Needed: 200,000 clockwise propellers a year, two for each toy quadcopter. Each lifts 16 g in hover at about 3,700 rpm from a drive that gives 2.2 mN m steadily, and reaches 5,000 rpm. It sits on a stem 9 mm high, 4.5 mm round with two flats 3.6 mm apart, tapering by 0.6 degrees toward its top, where a 1.4 x 4 mm screw with a 2.7 x 1.16 mm head holds it. Take the stem's foot as datum. A motor tower stands to one side, 5.9 to 15.5 mm from the axis and 2.85 mm high, and the rotor can drop 0.15 mm. A guard leaves a radius of 64 mm free. A decorative cap, 8.2 mm across, is pressed in over the screw by a hollow spigot 2.1 mm long, 6.4 mm across and 6.68 mm over its crush ribs, and must come off with a fingernail when a parent changes the propeller. Blades will hit walls and furniture.

At 16 g the air passes a 120 mm disc at 2.4 m/s, so I use nearly all the radius that the guard allows. Polypropylene bends when a blade hits something, and moulds in one piece with the hub.

The blade is twisted to meet that flow: about 26 degrees at radius 15, 15 degrees at 50 and 10 degrees at the tip. It is widest near radius 19, about 16.5 mm in plan. Its low trailing corner sweeps a circle of 18 mm radius, outside the tower, and the parts that pass over the tower clear it by about 1 mm.

The blade is 0.8 to 1 mm thick over most of its length, and its edges are 0.65 mm, blunt enough to fill.

The hub's socket follows the stem with 0.1 mm of play across it. A web 1 mm thick rests on the stem, and the screw clamps it. Above lies a 6.6 mm recess for the screw's head and the cap, with a notch 4 mm wide and 0.6 mm deep across the rim for the fingernail.

The model, in CadQuery:

```python
"""Propeller A. Turns clockwise, seen from above.

z = 0 is the hub's lower face, 0.35 mm above the foot of the stem, which is called the adapter here.
"""

import math
import cadquery as cq

DRAFT = 1
PLAY = 0.1
CLEAR_D = 1.5
LEAD_IN = 0.3
TUBE_TOP = 35.8
END_FLOAT = 0.15  # how far the rotor can drop
ADAPTER_Z = TUBE_TOP + END_FLOAT
ADAPTER_D = 4.5
ADAPTER_FLATS = 3.6
ADAPTER_H = 9
PROP_Z, PROP_R = 36.3, 60
HUB_D, HUB_H, NECK_D, NECK_H, HUB_WEB = 8.8, 12, 6.5, 4.4, 1
NECK_STEP_D, NECK_STEP_Z = 7, 2.2
BLADE_ROWS = [(2, -2.7, 10.7, 2.7, 8.3, 2.8, 0.2), (7, -4.4, 11, 5.3, 6.6, 1.2, 0.7), (11, -5.4, 11, 7.6, 4.7, 1.1, 1.1), (15.5, -6.5, 11, 9.8, 3.1, 1, 1.5), (20, -7.3, 11, 9.2, 3.4, 0.95, 1.5),
              (28, -7.8, 10.9, 7.5, 4.6, 0.9, 1.3), (40, -7.5, 10.6, 5.1, 6.3, 0.85, 1), (50, -7.1, 10.3, 3.2, 7.6, 0.8, 0.7), (62, -6.4, 10, 0.9, 8.9, 0.8, 0.4)]
BLADE_EDGE = 0.65  # blunt enough for the melt to fill
BLADE_TIP_R = 2.4
CAP_SPIGOT_D = 6.6
PRY_NOTCH = (4, 0.6)  # width and depth, for a nail to lift the cap when a propeller is changed


def smooth(rows, x):
    """The row at x, on curves that pass through the given rows and never overshoot them."""
    rates = [[(v - u) / (b[0] - a[0]) for u, v in zip(a, b)] for a, b in zip(rows, rows[1:])]
    slopes = [rates[0], *([2 * p * q / (p + q) if p * q > 0 else 0 for p, q in zip(a, b)] for a, b in zip(rates, rates[1:])), rates[-1]]
    k = max([0] + [i for i in range(len(rows) - 1) if rows[i][0] <= x])
    h = rows[k + 1][0] - rows[k][0]
    t = (x - rows[k][0]) / h
    return [(1 + 2 * t) * (1 - t) ** 2 * a + t * (1 - t) ** 2 * h * p + t * t * (3 - 2 * t) * b + t * t * (t - 1) * h * q
            for a, b, p, q in zip(rows[k], rows[k + 1], slopes[k], slopes[k + 1])]


def steps(first, last, count):
    return [first + (last - first) * k / (count - 1) for k in range(count)]


def post(d, z0, z1):
    """A round boss that is d across at z0 and narrows toward z1."""
    less = abs(z1 - z0) * math.tan(math.radians(DRAFT))
    return cq.Workplane(obj=cq.Solid.makeCone(d / 2, d / 2 - less, abs(z1 - z0), cq.Vector(0, 0, z0), cq.Vector(0, 0, z1 - z0)))


def blade_row(r):
    """Seven points of the camber line at r, each with half the blade's thickness there."""
    _, y0, z0, y1, z1, thick, camber = smooth(BLADE_ROWS, r)
    slant = math.hypot(1, (z1 - z0) / (y1 - y0))
    return [(cq.Vector(r, y0 + (y1 - y0) * s, z0 + (z1 - z0) * s + camber * 4 * s * (1 - s) * (1.25 - s / 2)),
             slant * (BLADE_EDGE + (thick - BLADE_EDGE) * math.sin(math.pi * s ** 0.8) ** 0.6) / 2) for s in steps(0, 1, 7)]


def blade():
    sections = []
    for r in steps(BLADE_ROWS[0][0], BLADE_ROWS[-1][0], 28):
        row = blade_row(r)
        top, under = ([p + cq.Vector(0, 0, way * half) for p, half in row] for way in (1, -1))
        knots = list(range(len(row)))
        sections.append(cq.Wire.assembleEdges([
            cq.Edge.makeSpline(top, parameters=knots),
            cq.Edge.makeLine(top[-1], under[-1]),
            cq.Edge.makeSpline(under[::-1], parameters=knots),
            cq.Edge.makeLine(under[0], top[0]),
        ]))
    _, lead, _, trail, *_ = smooth(BLADE_ROWS, PROP_R - BLADE_TIP_R)
    middle = (lead + trail) / 2
    rounded_tip = (
        cq.Workplane("XY")
        .center(PROP_R - 5, middle)
        .rect(10, trail - lead + 0.3)
        .extrude(HUB_H + 1)
        .edges("|Z")
        .fillet(BLADE_TIP_R)
    )
    waste = (
        cq.Workplane("XY")
        .center(PROP_R + 2, middle)
        .rect(4 + 2 * BLADE_TIP_R - 0.6, 14)
        .extrude(HUB_H + 1)
        .cut(rounded_tip)
    )
    return cq.Workplane(obj=cq.Solid.makeLoft(sections)).cut(waste)


HUB_SEAT = ADAPTER_Z + ADAPTER_H - PROP_Z

wing, seat = blade(), CAP_SPIGOT_D / 2

# The adapter's round with two flats; it narrows upward
socket_r, flat = (ADAPTER_D + PLAY) / 2, (ADAPTER_FLATS + PLAY) / 2
corner = math.sqrt(socket_r ** 2 - flat ** 2)
socket = (
    cq.Workplane("XY")
    .moveTo(-corner, -flat)
    .lineTo(corner, -flat)
    .threePointArc((socket_r, 0), (corner, flat))
    .lineTo(-corner, flat)
    .threePointArc((-socket_r, 0), (-corner, -flat))
    .close()
    .extrude(HUB_SEAT, taper=DRAFT * 0.6)
)
cap_seat = (
    cq.Workplane("XZ")
    .polyline([(0, HUB_SEAT + HUB_WEB), (seat, HUB_SEAT + HUB_WEB), (seat, HUB_H - LEAD_IN), (seat + 0.15, HUB_H), (0, HUB_H)])
    .close()
    .revolve(360, (0, 0), (0, 1))
)
clearance = cq.Workplane("XY", origin=(0, 0, HUB_SEAT)).circle(CLEAR_D / 2).extrude(HUB_H - HUB_SEAT)
pry_notch = (
    cq.Workplane("XY", origin=(0, 0, HUB_H - PRY_NOTCH[1]))
    .box(PRY_NOTCH[0], HUB_D + 1, PRY_NOTCH[1], centered=(True, True, False))
)

result = (
    post(NECK_D, NECK_STEP_Z, 0)
    .union(post(NECK_STEP_D, NECK_H, NECK_STEP_Z))
    .union(post(HUB_D, HUB_SEAT, NECK_H))
    .union(post(HUB_D, HUB_SEAT, HUB_H))
    .union(wing)
    .union(wing.rotate((0, 0, 0), (0, 0, 1), 180))
    .cut(socket)
    .cut(cap_seat)
    .cut(clearance)
    .cut(pry_notch)
)
```
